Folding handle for a flush hatch latch: it draws a shaft outward as it closes, and carries the lock. Sizes in mm, from the cup's centre; depths from the handle's front face.

- Cup opening 55, flats 52 apart, 19.5 deep. Rests at 15 either side, from 16 below centre outward, 4 deep.
- Shaft 9.525, 15 above centre, its head level with the handle's front face when folded. Its cross pin, 3 × 18, lies 14.3 above centre, 3.2 deep.
- Thrust washer round the shaft, 10.5 deep when folded. Raising must release 4 or more of shaft travel, then hold upright.
- Loads: 220 N on the washer, 200 N pull, 1,000 N foot.
- Lock plug 19.3 below centre: 9 collar, its back 6 deep; 7.3 journal; O-ring 8.4 deep. A 6.8 tubular key fits over its front.
- Lock cam, 8.5 × 15.6, 10.9 to 12.4 deep: stop it at both ends of a quarter turn.
- Keeper ledge that the cam catches: from 25.3 below centre outward, 7.8 to 10.4 deep. The handle must clear it.
- Bright, saltproof; 20,000 yearly.

Heels, fork, arms and lock boss in one bright, saltproof piece suit an investment casting in 316, polished all over. Only the fits are machined: 3.2 mm pin holes and a 7.5 mm lock bore.

The fork works as a cam. Its heel flats lie 7.3 mm behind the pin and its end faces 3 mm beyond it, so raising releases 4.3 mm. Both faces are flat, which holds the handle in each position. The R1.5 corner between them adds a 0.2 mm hump to keep it shut.

The outline is an anchor of 26.3 mm radius. This fills the cup for the longest lever, 40.6 mm from pin to tip, and leaves finger room beside an 8.5 mm stem. The arms are 4 mm thick, so that they lie on the rests under a foot.

A 10 mm recess takes the plug and leaves room for a key. One 4 mm square lug meets the cam's flanks at both ends of its turn.

CAD program (CadQuery, mm):

```python
"""Handle."""

import math

import cadquery as cq

EDGE = 0.5
SHAFT_Y, PIVOT_Z, FORK_END = 15, 3.2, 3
PIVOT_OFFSET = 0.7  # off the shaft's axis: the crotch clears the head's near edge and stops on its far one
PIVOT_Y = SHAFT_Y - PIVOT_OFFSET
FORK_W, SLOT_W, SLOT_R, SLOT_DEPTH = 18.5, 10.2, 3, 5.3
STEM_W, STEM_Y, SHOULDER_Y, STEM_BLEND = 8.5, 5, 12.5, 6
ANCHOR_R, TIP_Y, TIP_R, SCOOP_R, SCOOP_Y = 26.3, -5.8, 1.5, 9, -1
ARM_T, STEM_T, HEEL_T, HEEL_Y, HEEL_R, STEP_R = 4, 7.5, 10.5, 2.5, 1.5, 0.7
PIN_D = 3
PIN_PLAY = 0.2
PIN_SINK = 3.8
LOCK_Y, RECESS_D, RECESS_H = -19.3, 10, 6
PAD_D, NECK_D, LOCK_BORE, LOCK_CORE, LOCK_LEAD, LUG, LUG_T = 17, 9.8, 7.5, 6.5, 8.1, 4, 12.4  # boss and stop lug under the anchor
TONGUE_W = 8.5


def segment(diameter, chord_y, height):
    """What lies of a disc below a chord."""
    r = diameter / 2
    x = math.sqrt(r**2 - chord_y**2)
    return cq.Workplane("XY").moveTo(-x, chord_y).threePointArc((0, -r), (x, chord_y)).close().extrude(height)


drilled = True

top, scoop_x = PIVOT_Y + FORK_END, STEM_W / 2 + SCOOP_R

side = [(STEM_W / 2, LOCK_Y), (STEM_W / 2, STEM_Y), (FORK_W / 2, SHOULDER_Y), (FORK_W / 2, top)]
slot = (
    cq.Workplane("XY", origin=(0, top, 0))
    .rect(SLOT_W, 2 * (FORK_END + SLOT_DEPTH))
    .extrude(HEEL_T)
    .edges("|Z")
    .fillet(SLOT_R)
)
stem = (
    cq.Workplane("XY")
    .polyline(side + [(-x, y) for x, y in reversed(side)])
    .close()
    .extrude(HEEL_T)
    .edges("|Z")
    .edges(cq.selectors.BoxSelector((-FORK_W, STEM_Y - 0.1, 0), (FORK_W, SHOULDER_Y + 0.1, HEEL_T)))
    .fillet(STEM_BLEND)
    .cut(slot)
)

anchor = (
    segment(2 * ANCHOR_R, TIP_Y, ARM_T)
    .union(cq.Workplane("XY").center(0, SCOOP_Y - SCOOP_R).rect(2 * scoop_x, 2 * SCOOP_R).extrude(ARM_T))
    .cut(cq.Workplane("XY").pushPoints([(scoop_x, SCOOP_Y), (-scoop_x, SCOOP_Y)]).circle(SCOOP_R).extrude(ARM_T))
    .edges("|Z")
    .edges(cq.selectors.BoxSelector((-ANCHOR_R, TIP_Y - 0.1, 0), (ANCHOR_R, TIP_Y + 0.1, ARM_T)))
    .fillet(TIP_R)
)

heel = (
    cq.Workplane("YZ")
    .polyline([(LOCK_Y, 0), (top, 0), (top, HEEL_T), (HEEL_Y, HEEL_T), (HEEL_Y, STEM_T), (LOCK_Y, STEM_T)])
    .close()
    .extrude(FORK_W, both=True)
    .edges("|X and >Y and >Z")
    .fillet(HEEL_R)
    .edges("|X")
    .edges(cq.selectors.BoxSelector((-1, HEEL_Y - 0.1, STEM_T - 0.1), (1, HEEL_Y + 0.1, HEEL_T + 0.1)))
    .fillet(STEP_R)
)

handle = anchor.union(stem.intersect(heel)).faces("<Z").edges().fillet(EDGE)

pad = (
    cq.Workplane("XY", origin=(0, LOCK_Y, ARM_T))
    .circle(PAD_D / 2)
    .extrude(STEM_T - ARM_T)
    .intersect(cq.Workplane("XY").circle(ANCHOR_R).extrude(HEEL_T))
)
neck = cq.Workplane("XY", origin=(0, LOCK_Y, ARM_T)).circle(NECK_D / 2).extrude(HEEL_T - ARM_T)
handle = (
    handle.union(pad)
    .union(neck)
    .edges("%CIRCLE")
    .edges(cq.selectors.NearestToPointSelector((0, LOCK_Y, STEM_T)))
    .fillet(EDGE)
)

lug = (
    cq.Workplane("XY", origin=(0, LOCK_Y, ARM_T))
    .center(-(TONGUE_W + LUG) / 2, (TONGUE_W + LUG) / 2)
    .rect(LUG, LUG)
    .extrude(LUG_T - ARM_T)
)
recess = cq.Workplane("XY", origin=(0, LOCK_Y, 0)).circle(RECESS_D / 2).extrude(RECESS_H)
bore = cq.Workplane("XY", origin=(0, LOCK_Y, 0)).circle((LOCK_BORE if drilled else LOCK_CORE) / 2).extrude(LUG_T)
handle = (
    handle.union(lug)
    .cut(recess)
    .edges("%CIRCLE")
    .edges(cq.selectors.NearestToPointSelector((0, LOCK_Y, RECESS_H)))
    .fillet(EDGE)
    .cut(bore)
)

if drilled:
    # lead-in for the friction ring
    lead = cq.Solid.makeCone(
        LOCK_LEAD / 2, LOCK_BORE / 2, (LOCK_LEAD - LOCK_BORE) / 2, cq.Vector(0, LOCK_Y, RECESS_H), cq.Vector(0, 0, 1)
    )
    handle = handle.cut(cq.Workplane(obj=lead))
    for plane, s in (("YZ", 1), ("ZY", -1)):
        handle = (
            handle.copyWorkplane(cq.Workplane(plane, origin=(s * FORK_W / 2, PIVOT_Y, PIVOT_Z)))
            .pushPoints([(0, 0)])
            .cskHole(PIN_D + PIN_PLAY, PIN_SINK, 90, depth=FORK_W / 2)
        )

result = handle
```
